A motor-driven screw shuts a robot's claw, and its far end needs a support that takes its thrust, 30 a year. The support sits between two aluminium plates, 6.35 mm thick and 16.2 mm apart, which each have a window 24.2 mm wide and 12.1 mm long; from the windows' rear edge, the screw's 5.94 mm journal runs forward, and a needle bearing of 14 mm (2.3 mm thick with its own hardened race in front, and a 2 mm washer on the screw's side) must lie ahead of that edge. Gripping pushes forward with up to 4.8 kN, and opening pulls a 15 mm washer against the front, 12.25 mm ahead of the edge.

A plain block held in both windows needs no screws. It is 24 × 28.9 × 12 mm, so its ends fill both plates' thickness, and the plates and the screw's journal trap it between them. The grip's thrust goes into the windows' front edges over the 20 mm between its chamfers, at 4,800/(2×20×6.35) = 19 MPa.

Bronze lets the journal turn in a reamed 6 mm hole, and the front washer rub when the claw opens, without a separate bush. The block is milled from bar. Its four 28.9 mm long edges have a chamfer of 2 mm, since sharp ones, with 0.1 mm of room, would foul the rounded corners that a cutter leaves in the windows. The chamfer clears corners of up to R2, which a 4 mm cutter leaves.

From behind, a counterbore 14.5 mm wide and 4.3 mm deep takes bearing and washer flush, and leaves 7.7 mm of bronze ahead of them. The bearing's thrust lands on its floor, which must be checked for wear.

The part in CadQuery (millimetres):

```python
"""Thrust block. Sits in the windows of both claw plates; a needle bearing in it takes the screw's thrust when the claw grips.

z = 0 is its rear face, and z points forward.
"""

import cadquery as cq

PLATE_6 = 6.35
CLAW_GAP = 16.2
PALM = (24, 12)
NEEDLE_BEARING = (6, 14, 2.3)
NEEDLE_WASHER = 2
PALM_CHAMFER = 2  # clears corners of up to R2 in the plates' windows

half = CLAW_GAP / 2 + PLATE_6
result = (
    cq.Workplane("XY")
    .box(PALM[0], 2 * half, PALM[1], centered=(True, True, False))
    .edges("|Y")
    .chamfer(PALM_CHAMFER)
    .faces("<Z")
    .workplane(origin=(0, 0, 0))
    .cboreHole(6, NEEDLE_BEARING[1] + 0.5, NEEDLE_BEARING[2] + NEEDLE_WASHER)
)
```
